800 a year are needed of a housing that carries one lifting screw of a load carrier and its gear pair. Datum: the screw's axis on the floor plate, z up.

- Stands on a gasket at z 6. M8 threads below at (53, ±42) and (-114, ±41); 6 mm dowels at (-46, ±37).
- Gears at z 11 to 27: 92 mm over the tips on the screw, 76 mm at x -80. They run in grease, filled through an M8 x 1 nipple from either side.
- Two bearings, 47 mm outside and 14 wide, from z 37; a 2 mm spring and a cap's spigot follow.
- Gearhead at x -80, seated at z 42: 40 mm spigot, four M5 on 52 mm, screwed from below with 5 mm heads.
- Guide column on top at z 69: M6 at (±37, ±37), flange 120 mm across its corners.
- Loads: 12 kN down through the bearings, 480 N m tilting the column.
- A web stands 62 mm from the axis on the outer side, with a 22 mm hole opposite the grease nipple.

Gear spacing and bearing seat have to be true to each other, so the case is milled from a 6061 block and both axes are bored in one set-up. At 800 a year a die would not pay for this much machining anyway.

The block is 188 x 104 mm. Pockets of 96 and 80 mm leave 2 mm round the gear tips, and the thinnest side wall is 4 mm beside them and 2.5 mm round the sunk M8 heads. Their roof is at z 33: the gearhead's screw heads hang 5 mm below it and still clear the teeth by 1 mm.

The bearings rest on a lip 4 mm thick. At 12 kN its shear is 12,000 / (π x 47 x 4) = 20 MPa. Beyond x -48 the top steps down to z 42 for the gearhead.

The M6 threads are 15 mm deep, since they hold the tilting column in aluminium. The two M8 heads beside it are sunk 12 mm, just outside its flange, so the finished unit can be bolted down. Grease holes on both sides let one case serve left and right.

CAD program (CadQuery, mm):

```python
"""Gear case. Origin under the ball screw, on the floor plate. Pad and gasket shut the gears' pocket, which is filled through the outer of two side holes."""

import cadquery as cq

MODULE = 2
GEAR_TEETH = 44
PINION_TEETH = 36
CENTRES = MODULE * (GEAR_TEETH + PINION_TEETH) / 2
CASE_X0, CASE_X1, CASE_W, CASE_R, CASE_H, CASE_STEP, PAD_H, POCKET_H = -125, 63, 104, 10, 69, -48, 42, 33
LIFT_PAD_T = 5.5
GASKET_T = 0.5
DOWEL_D = 6
DOWEL_SEAT = 9
DOWELS = [(-46, -37), (-46, 37)]
CASE_Z = LIFT_PAD_T + GASKET_T
GEAR_ROOM, PINION_ROOM, CASE_HOLE, CASE_SINK, CASE_SINK_D = 96, 80, 40, 12, 15
CASE_BOLTS_HIGH, CASE_BOLTS_LOW = [(53, -42), (53, 42)], [(-114, -41), (-114, 41)]
GEARHEAD_CIRCLE = 52
BEARING_D = 47
BEARING_Z = 37
COLUMN_PITCH = 74
CASE_THREAD = 15
GREASE_D = 8
GREASE_CORE = 7
GREASE_THREAD = 8
FILLER_Z = 20
TAP_DRILL = {3: 2.5, 4: 3.3, 5: 4.2, 6: 5, 8: 6.8, 10: 8.5, 16: 14}
PITCH = {3: 0.5, 4: 0.7, 5: 0.8, 6: 1, 8: 1.25, 10: 1.5, 16: 2}
CLEAR = {3: 3.4, 4: 4.5, 5: 5.5, 6: 6.6, 8: 9, 10: 11}
CENTRE = [(0, 0)]

# Stepped case
part = (
    cq.Workplane("XY", origin=((CASE_X0 + CASE_X1) / 2, 0, CASE_Z))
    .box(CASE_X1 - CASE_X0, CASE_W, CASE_H - CASE_Z, centered=(True, True, False))
    .edges("|Z")
    .fillet(CASE_R)
    .faces(">Z")
    .workplane(origin=(CASE_STEP - 100, 0, CASE_H))
    .rect(200, 2 * CASE_W)
    .cutBlind(PAD_H - CASE_H)
)

# Gears' pocket, from below
part = (
    part.faces("<Z")
    .workplane(origin=(0, 0, CASE_Z))
    .pushPoints(CENTRE)
    .hole(GEAR_ROOM, POCKET_H - CASE_Z)
    .pushPoints([(-CENTRES, 0)])
    .hole(PINION_ROOM, POCKET_H - CASE_Z)
)

# Shaft holes and bearing seat
part = (
    part.faces(">Z")
    .workplane(origin=(0, 0, CASE_H))
    .pushPoints([(0, 0), (-CENTRES, 0)])
    .hole(CASE_HOLE)
    .pushPoints(CENTRE)
    .hole(BEARING_D, CASE_H - BEARING_Z)
    .edges(cq.selectors.NearestToPointSelector((0, 0, CASE_H)))
    .chamfer(0.5)
)

# Case bolts
part = (
    part.faces(">Z")
    .workplane(origin=(0, 0, CASE_H))
    .pushPoints(CASE_BOLTS_HIGH)
    .cboreHole(CLEAR[8], CASE_SINK_D, CASE_SINK)
    .pushPoints(CASE_BOLTS_LOW)
    .hole(CLEAR[8])
)

# Gearhead bolts
part = (
    part.faces(">Z")
    .workplane(origin=(-CENTRES, 0, CASE_H))
    .polarArray(GEARHEAD_CIRCLE / 2, 45, 360, 4)
    .hole(CLEAR[5])
)

# Blind threads; the tap drill goes three pitches deeper.
part = (
    part.faces(">Z")
    .workplane(origin=(0, 0, CASE_H))
    .rarray(COLUMN_PITCH, COLUMN_PITCH, 2, 2)
    .hole(6, CASE_THREAD)
    .rarray(COLUMN_PITCH, COLUMN_PITCH, 2, 2)
    .hole(TAP_DRILL[6], CASE_THREAD + 3 * PITCH[6])
)

# Dowel seats
part = (
    part.faces("<Z")
    .workplane(origin=(0, 0, CASE_Z))
    .pushPoints(DOWELS)
    .hole(DOWEL_D, DOWEL_SEAT)
)

# Grease holes, threaded at both sides
part = part.cut(
    cq.Workplane("XZ")
    .center(-CENTRES, FILLER_Z)
    .circle(GREASE_CORE / 2)
    .extrude(CASE_W, both=True)
)
for side in (-1, 1):
    part = part.cut(
        cq.Workplane("XZ", origin=(-CENTRES, side * CASE_W / 2, FILLER_Z))
        .circle(GREASE_D / 2)
        .extrude(side * (GREASE_THREAD + 2))
    )

result = part
```
